All parts of a robot's carton gripper hang on this one. From its middle, x along the grip: above stands a 64 mm post with a 20 mm spigot and six M8 threads on a 44 mm circle. Two upright stiffeners, 12 mm thick, stand on top at y = ±215, with M6 threads at x = ±80 and ±255. Below, at y = ±160, two 180 mm rails are centred at x = 189, with M5 screws there and 60 mm to each side. The fixed jaw's two brackets have M5 screws in 50 x 32 mm patterns round (-186, ±160). An M18 sensor sits at (-60, 165) and an M25 cable gland at (65, 130). One M6 clip holds hoses near (-25, 125). Each grip bends the part between brackets and rails with 325 N m. It should be light; 400 a year.

Everything attaches from above or below, so a flat plate does it: 560 x 450 mm, 6061, just large enough for rails, brackets and stiffeners.

It is 15 mm thick. That gives M5 screws three diameters of thread, and sensor and gland screw straight in without nuts. The laser also takes out three windows where nothing is fastened, two of 160 x 190 mm and one of 220 x 90, which save about 3 kg. Where two windows overlap, 170 mm of width is left. There 325 N m would bend the bare plate to 51 MPa, and the stiffeners above take part of that.

The post's spigot fits a reamed 20 mm hole. Its six screws come from below, with their heads sunk 8.5 mm so that they lie flush. After cutting, the plate is counterbored, drilled and tapped in a jig, and powder-coated. All holes and the seats of post, stiffeners, rails, brackets and screw heads are masked for that, since the coat would keep the spigot out of its hole, clog the threads and settle under the screws.

The part in CadQuery (millimetres):

```python
"""Deck."""

import cadquery as cq

CLEARANCE = {3: 3.4, 4: 4.5, 5: 5.5, 6: 6.6, 8: 9, 10: 11, 12: 13.5, 16: 17.5, 20: 22}


def corners(x, y):
    return ((x, y), (-x, y), (-x, -y), (x, -y))


CLIP_LEG = 10
HOSE_CLIP = 12
POST_SPIGOT = 20
DECK_LENGTH, DECK_WIDTH, DECK_THICK = 560, 450, 15
GIRDER_Y = 215
GIRDER_XS = (-255, -80, 80, 255)
CARTON = (360, 480, 170)
CARTON_X = -50
PAD_THICK = 3
ANGLE_Y = 160
ANGLE_SEAT = 47
RAIL_X = 189
RAIL_SPOTS = ((-60, 0), (0, 0), (60, 0))
CARRIAGE_SPOTS = corners(25, 16)
REAR_JAW = CARTON_X - CARTON[0] / 2 - PAD_THICK
SENSOR_SPOT, CONDUIT_SPOT = (-60, 165), (65, 130)
DECK_CLIP = (-25, 125)

DECK_GIRDER_HOLES = [(x, side * GIRDER_Y) for side in (1, -1) for x in GIRDER_XS]
ANGLE_HOLES = [(REAR_JAW + ANGLE_SEAT + x, side * ANGLE_Y + y) for side in (1, -1) for x, y in CARRIAGE_SPOTS]
RAIL_HOLES = [(RAIL_X + x, side * ANGLE_Y + y) for side in (1, -1) for x, y in RAIL_SPOTS]
CLIP_HOLE = (DECK_CLIP[0], DECK_CLIP[1] - HOSE_CLIP / 2 - CLIP_LEG)

# plate with its three windows
deck = (
    cq.Workplane("XY")
    .box(DECK_LENGTH, DECK_WIDTH, DECK_THICK, centered=(True, True, False))
    .edges("|Z")
    .fillet(8)
    .faces(">Z")
    .workplane(origin=(0, 0, 0))
    .pushPoints([(-170, 0), (170, 0)])
    .rect(160, 190)
    .cutThruAll()
    .faces(">Z")
    .workplane(origin=(0, 0, 0))
    .center(-10, -150)
    .rect(220, 90)
    .cutThruAll()
    .edges("|Z")
    .edges(cq.selectors.BoxSelector((-270, -220, -1), (270, 220, DECK_THICK + 1)))
    .fillet(25)
)

# deck screws, counterbored from below
deck = (
    deck.faces("<Z")
    .workplane(origin=(0, 0, 0))
    .polarArray(44 / 2, 30, 360, 6)
    .cboreHole(CLEARANCE[8], 15, 8.5)
)

top = deck.faces(">Z").workplane(origin=(0, 0, 0))
result = (
    top.pushPoints(DECK_GIRDER_HOLES).hole(CLEARANCE[6])  # girder screws
    .faces(">Z").workplane(origin=(0, 0, 0)).hole(POST_SPIGOT)  # post
    .faces(">Z").workplane(origin=(0, 0, 0)).pushPoints(ANGLE_HOLES + RAIL_HOLES).hole(5)  # angles and rails
    .faces(">Z").workplane(origin=(0, 0, 0)).pushPoints([SENSOR_SPOT]).hole(18)  # sensor
    .faces(">Z").workplane(origin=(0, 0, 0)).pushPoints([CONDUIT_SPOT]).hole(25)  # conduit gland
    .faces(">Z").workplane(origin=(0, 0, 0)).pushPoints([CLIP_HOLE]).hole(6)  # clip
)
```
